- Finishes the open end of a drain in the front of a pump's aluminium base plate. Water there tells the user that the pump's hose has split.
- The drain is a level hole, 6 mm across and 30 mm deep, with its axis 5 mm above the deck.
- The sump that it empties has its floor 1 mm above that axis, and no water may stand in the sump.
- Flow: 19 ml a minute at most, without pressure.
- It should catch the eye against a black plate, and stay put when wiped.
- 100 a year.

Bright stainless shows up on a black plate and doesn't stain when it is wet for days, so I turn this from 303 bar.

A 5.95 mm shank, 6 mm long, goes into the 6 mm hole with room for adhesive. An 8 mm head, 2 mm thick, covers the hole's edge and stops the part at the right depth. Its lower rim stays 1 mm above the deck. Both ends are chamfered 0.3 mm.

The bore is 4.4 mm, which leaves a wall of nearly 0.8 mm in the shank. Its lowest point is 2.2 mm under the axis, so 3.2 mm below the sump's floor, and the sump runs empty. A film up to 0.8 mm deep can stay in the drain behind the shank, which I accept. At 19 ml a minute the water would move at only 21 mm/s in a full bore.

The part in CadQuery (millimetres):

```python
"""Leak spout. The open end of the sump's drain, where a leak is seen. Origin: on the drain's axis, in the base plate's front face; z points level out of the plate."""

import cadquery as cq

SPOUT_D = 8
SPOUT_H = 2
SPOUT_BORE = 4.4
LEAK_D = 6
SPOUT_SHANK = 6

shank = cq.Workplane("XY").circle((LEAK_D - 0.05) / 2).extrude(-SPOUT_SHANK)

spout = (
    cq.Workplane("XY")
    .circle(SPOUT_D / 2)
    .extrude(SPOUT_H)
    .union(shank)
    .faces("<Z or >Z")
    .edges()
    .chamfer(0.3)
    .faces(">Z")
    .workplane(origin=(0, 0, 0))
    .hole(SPOUT_BORE)
)

result = spout
```
